This is the piece on a washer's door that the lock pin passes through. Take the axis of the upright 8 mm pin as datum. The door's stainless back sheet lies 27 mm toward the outside. To one side, 21 mm away, stands the flat face of a stainless upright, which reaches 10 mm inward past the axis. Two fixed eyes hold the pin above and below, 8 mm apart. As the door shuts, the piece enters a slot 8 mm high that ends 12.5 mm beyond the axis on the free side. An inflated seal pushes the door outward, with 1.5 kN at this point. Splashes of warm water and surfactant reach it. Thirty a year.

The back sheet and the upright form a corner, so a flat plate welded along both edges is the stiffest way to hold the pin. I make it 31 x 37 mm, from the corner to 10 mm past the pin's axis on both free sides, and laser-cut it from 316L, which welds to the door's stainless sheet and stands the surfactant.

At 4 mm thick it leaves 2 mm above and below between the eyes. The hole is 8.5 mm, so the pin still enters if the door hangs slightly off. Seal pressure draws the plate against the pin, and 5.75 mm of metal remains behind the hole: 1500 / (2 x 5.75 x 4) = 33 MPa in shear. The pin's pressure on the hole is 47 MPa. The free corner is rounded to 6 mm.

The part in build123d (millimetres):

```python
"""Door keeper. Welded into the corner of liner and stile."""

from build123d import *

PANEL_T = 12
DOOR_W = 444
PANE_T = 8
LINER_T = 3
DOOR_BACK = PANEL_T + PANE_T + LINER_T
STILE_T = 8
STILE_BACK = (15, 60)
LINER_W = DOOR_W - 2 * STILE_T
KEEPER_U = 193
KEEPER_T = 4
LOCK_BACK = 50
ADD, CUT = Mode.ADD, Mode.SUBTRACT
MIDDLE = ((0, 0),)


def mid(box):
    return (box[0] + box[1]) / 2, (box[2] + box[3]) / 2


def size(box):
    return box[1] - box[0], box[3] - box[2]


def rect(box, r=0, mode=ADD):
    with Locations(mid(box)):
        RectangleRounded(*size(box), r, mode=mode) if r else Rectangle(*size(box), mode=mode)


def holes(d, points=MIDDLE):
    with Locations(*points):
        Circle(d / 2, mode=CUT)


with BuildPart() as part:
    with BuildSketch() as plan:
        rect((KEEPER_U - LINER_W / 2, 10, LOCK_BACK - STILE_BACK[1], LOCK_BACK - DOOR_BACK))
        fillet(plan.vertices().group_by(Axis.Y)[0].sort_by(Axis.X)[-1], 6)
        holes(8.5)
    extrude(amount=KEEPER_T)

result = part.part
```
